- Guards and stiffens the first stretch of a pool cleaner's floating cable, where it flexes most and rubs on the pool's edge.
- Datum: the point where the cable steps from its 7 mm tail to its full 11.5 mm diameter.
- The sleeve starts at that step. A spiral strain relief ends 6 mm before it, on the tail, and must stay free to bend.
- It must cover at least 70 mm of cable and stay put without sliding when the cable is handled wet.
- It is threaded on from the cable's tail end.
- Chlorinated water, sun, repeated bending.
- 4,000 a year.

A plain tube does the whole job, so I cut it from extruded TPU, which bends with the cable and resists rubbing. No mould is needed.

The bore is 11 mm on an 11.5 mm cable. The tube stretches by about 4.5% and grips along its full length, without adhesive or a clamp.

The outside is 14 mm before fitting and about 14.4 mm on the cable, since the stretched wall keeps its volume. If sleeve and cable were equally stiff materials, that would make the cable about two and a half times as stiff in bending ((14.4⁴ − 11.5⁴) / 11.5⁴ = 1.5 added), so the covered stretch bends less sharply. It doesn't relieve the step itself: the 6 mm of bare tail before the sleeve has only about a seventh of the bare cable's stiffness ((7 / 11.5)⁴ = 0.14), and bending still gathers there. At 79 mm long it covers the required stretch with some to spare. Both ends are sawn square.

CAD program (build123d, mm):

```python
"""Cable sleeve, as cut, before it is stretched over the cable.

Z runs along the cable, away from its tail; the step where the sleeve starts is at z = 121, not at the origin.
"""

from build123d import *

SLEEVE_BORE = 11
SLEEVE_D = 14
SLEEVE_FROM = 121
SLEEVE_TO = 200


def turned(*points):
    """The outline (r, z) revolved about z; a third number rounds that corner."""
    with BuildPart() as form:
        with BuildSketch(Plane.XZ) as section:
            Polygon(*[point[:2] for point in points], align=None)
            for r, z, radius in (point for point in points if len(point) > 2):
                fillet(section.vertices().sort_by_distance((r, z))[0], radius)
        revolve(axis=Axis.Z)
    return form.part


result = turned((SLEEVE_BORE / 2, SLEEVE_FROM), (SLEEVE_D / 2, SLEEVE_FROM), (SLEEVE_D / 2, SLEEVE_TO), (SLEEVE_BORE / 2, SLEEVE_TO))
```
